The rear end of each frame rail on a small rover needs a solid end that two other pieces can be screwed to. The rail is a box section 50 mm high and 25 wide with 3 mm walls; measure from its end face and its centreline. A rear plate stands 5 mm behind the end face, held by an M5 screw 7 mm below the centreline. The foot of the upper deck is held by an M5 screw that enters from the side, 8 mm inside the rail and 12 above the centreline, and pulls with up to 60 N when the rover is pushed sideways. An M4 screw from below, 12 mm inside the rail, keeps the piece in place. Dry indoor use; ten a year.

Two M5 threads and one M4 must sit in a tube whose walls are only 3 mm thick, so the threads go into a solid block. I mill it from 6061-T6.

- The spigot is 43.6 x 18.6 mm, 0.4 less than the tube's inside each way, so it slides in past the coating. It is 20 mm long, which covers both cross screws, and has a 0.5 mm lead-in.
- The head is 50 x 25 mm, flush with the rail, and 5 mm thick. It stops against the rail's end and sets the plate's distance.
- The plate's M5 thread runs through the full 25 mm. The deck's thread crosses the full width, so a screw can engage two diameters.
- The M4 thread from below is blind, 8.5 mm deep. Its drilled point stops 1.7 mm short of the plate's thread.

The model, in FreeCAD:

```python
"""Rear plug. Its origin is on the rail's centreline at the end face; x points up and z into the rail."""

from math import radians, tan
import FreeCAD as App
import Part
from FreeCAD import Vector

X, Y, Z = Vector(1, 0, 0), Vector(0, 1, 0), Vector(0, 0, 1)
PITCH = {2: 0.4, 3: 0.5, 4: 0.7, 5: 0.8}
LEAD_IN = 0.5
WHEEL_D = 100
AXLE_Z = WHEEL_D / 2
RAIL_W, RAIL_H, RAIL_WALL, RAIL_R = 25, 50, 3, 2
RAIL_END = 254
SLIP, SPIGOT_R = 0.4, 3  # play and corners of the spigots in the tubes
REAR_PLUG_L = 20
PLUG_SCREW = 12
END_GAP = 5
REAR_PLUG_THREAD = (8.5, 10)
END_HOLE = 7
FOOT_Z = 62
FOOT_X = (10, -246)


def holes(part, d, depth, points, way=Z):
    return part.cut([Part.makeCylinder(d / 2, depth, Vector(p), way) for p in points])


def tapped(part, d, thread, drilled, points, way=Z):
    """Blind threads, with the tap drill's hole and point below them."""
    core = d - PITCH[d]
    part = holes(part, d, thread, points, way)
    part = holes(part, core, drilled, points, way)
    return part.cut([Part.makeCone(core / 2, 0, core / 2 / tan(radians(70)), Vector(p) + way * drilled, way) for p in points])


def pad(w, l, r, z0, z1):
    box = Part.makeBox(w, l, z1 - z0, Vector(-w / 2, -l / 2, z0))
    return box.makeFillet(r, [e for e in box.Edges if e.BoundBox.ZLength > 0.01])


def spigot(w, l, z0, z1):
    """A plug for a box section, with a lead-in at its tip."""
    body = pad(w - SLIP, l - SLIP, SPIGOT_R, z0, z1)
    return body.makeChamfer(LEAD_IN, [e for e in body.Edges if e.CenterOfMass.z > z1 - 0.01])


floor = -(RAIL_H - 2 * RAIL_WALL - SLIP) / 2
plug = pad(RAIL_H, RAIL_W, RAIL_R, -END_GAP, 0)
plug = plug.fuse(spigot(RAIL_H - 2 * RAIL_WALL, RAIL_W - 2 * RAIL_WALL, 0, REAR_PLUG_L)).removeSplitter()
plug = holes(plug, 5, END_GAP + REAR_PLUG_L, [(-END_HOLE, 0, -END_GAP)])  # rear plate
plug = holes(plug, 5, RAIL_W, [(FOOT_Z - AXLE_Z, -RAIL_W / 2, RAIL_END + FOOT_X[1])], Y)  # deck foot
plug = tapped(plug, 4, *REAR_PLUG_THREAD, [(floor, 0, PLUG_SCREW)], X)

result = plug
Part.show(result)
```
